One of two fingers that grip hot-rolled bar, 13.6 to 14.4 mm in diameter. Datum: the axis of its fixing screw, in the gripper's middle plane; x points outward, z up.

The finger bolts to a flat arm tip, 15.9 mm wide and 10 mm thick, whose near face lies 5.4 mm beside the middle plane, on the left as one looks outward. An M8 x 25 screw comes through the arm and takes a lock nut 13 mm across flats and 8 mm high. An 11 mm sleeve round the screw stands 3 mm out of the arm.

A 14 mm bar is centred at (-46.5, 33.5). Empty, both fingers close 1 mm further and meet at x = -46.5. The opposite finger hooks over the bar: its underside is at z = 41 and reaches 9 mm past the meeting plane. A cover lies below z = -14.5, inward of x = -19.

The bar pushes outward with up to 890 N. 400 a year.

Bar scale wears the seat, so the finger is milled from 42CrMo4 bar and hardened.

The seat has a 7.5 mm radius, to suit the largest bar, and is 6 mm deep from the meeting plane. Below it stands about 5 mm of flat face for the other finger to meet. Above the bar's centre the wall goes straight up and stops at z = 39, so the hook passes over with 2 mm to spare.

From there a limb leans out at 45 degrees to the heel. It is 19 mm wide and 18.7 mm thick. The heel's web is weaker: beside the arm's groove it is 6.5 x 19 mm, less the screw's 8.5 mm hole and the sleeve's 11 mm recess, 3.3 mm deep. If it took the whole moment there, it would bend at about 890 × 35.6 / 289 = 110 MPa, which is little for this steel.

The heel is I-shaped. One groove, 16 mm wide, fits over the arm's tip and stops rotation, while a recess for the sleeve sets the position. The other, 13.4 mm wide, holds the nut, so one key is enough. The web between them is 6.5 mm, which lets the 25 mm screw reach right through the nut.

The model, in CadQuery:

```python
"""Anvil finger, drawn lying: y is the brief's z, and z runs across the finger, from the arm's side to the nut's."""

from math import hypot, radians, sqrt, tan
import cadquery as cq

LEAD = 0.3
SLIP = 0.02
PIVOT_X = 15
Z_PIVOT = 134
WALL_T = 10.6
ARM_PLAY = 0.1
Y_ARM = WALL_T / 2 + ARM_PLAY
TIP = (31.5, 40)
FINGER_W, HEEL_X, HEEL_LOW = 19, 11.5, -10.5
ARM_GROOVE, NUT_GROOVE, WEB_T, FINGER_HOLE = 16, 13.4, 6.5, 8.5
SLEEVE_D = 11
SLEEVE_HOLE = 3.3
Y_NUT = WEB_T - Y_ARM
FINGER_X, Z_FINGER = PIVOT_X + TIP[0], Z_PIVOT + TIP[1]
GRIP_D, Z_GRIP = 14, 207.5  # the rod that is carried
CRADLE_D = 15  # its seat, wide enough for hot-rolled bar to EN 10060, 13.6 to 14.4
BITE = 1  # each empty finger closes so far past the rod
CRADLE_X = BITE + (CRADLE_D - GRIP_D) / 2
HOOK_HEEL = 12
ANVIL_SLOPE, ANVIL_HEEL, ANVIL_CROTCH, ANVIL_TOP, ANVIL_BACK, ANVIL_R = 45, 8.5, 21, 39, 8.5, 6


def sunk(part, plane, d, depth, lead=LEAD):
    """A hole with a lead-in at the plane's origin."""
    return part.copyWorkplane(cq.Workplane(plane)).cskHole(d, d + 2 * lead, 90, depth)


def finger_heel(part):
    """The I-shaped heel: one groove is keyed on the arm, the other holds the nut."""
    for width, z in ((ARM_GROOVE, -Y_ARM - FINGER_W / 2), (NUT_GROOVE, Y_NUT + FINGER_W / 2)):
        part = part.cut(cq.Workplane("XY", origin=(0, 0, z)).box(width, 2 * (HOOK_HEEL + 3), FINGER_W))
    part = sunk(part, cq.Plane((0, 0, Y_NUT), (1, 0, 0), (0, 0, 1)), FINGER_HOLE, WEB_T)
    return sunk(part, cq.Plane((0, 0, -Y_ARM), (1, 0, 0), (0, 0, -1)), SLEEVE_D + SLIP, SLEEVE_HOLE)


def anvil():
    lean, mid, grip = tan(radians(ANVIL_SLOPE)), -FINGER_X, Z_GRIP - Z_FINGER
    root, deepest = (mid + ANVIL_BACK + (ANVIL_TOP - ANVIL_HEEL) * lean, ANVIL_HEEL), mid - BITE + GRIP_D / 2
    r = CRADLE_D / 2
    return (
        cq.Workplane("XY")
        .moveTo(HEEL_X, HEEL_LOW)
        .lineTo(HEEL_X, ANVIL_HEEL)
        .lineTo(*root)
        .lineTo(mid + ANVIL_BACK, ANVIL_TOP)
        .lineTo(deepest, ANVIL_TOP)
        .lineTo(deepest, grip)
        .threePointArc(
            (mid - CRADLE_X + r / sqrt(2), grip - r / sqrt(2)),
            (mid, grip - sqrt(r**2 - CRADLE_X**2)),
        )
        .lineTo(mid, ANVIL_CROTCH)
        .lineTo(mid + (ANVIL_CROTCH - HEEL_LOW) * lean, HEEL_LOW)
        .close()
        .extrude(FINGER_W / 2, both=True)
        .edges("|Z")
        .filter(lambda e: hypot(e.Center().x - root[0], e.Center().y - root[1]) < 1e-4)
        .fillet(ANVIL_R)
    )


finger = anvil().faces("<Z or >Z").edges().chamfer(LEAD)
result = finger_heel(finger)
```
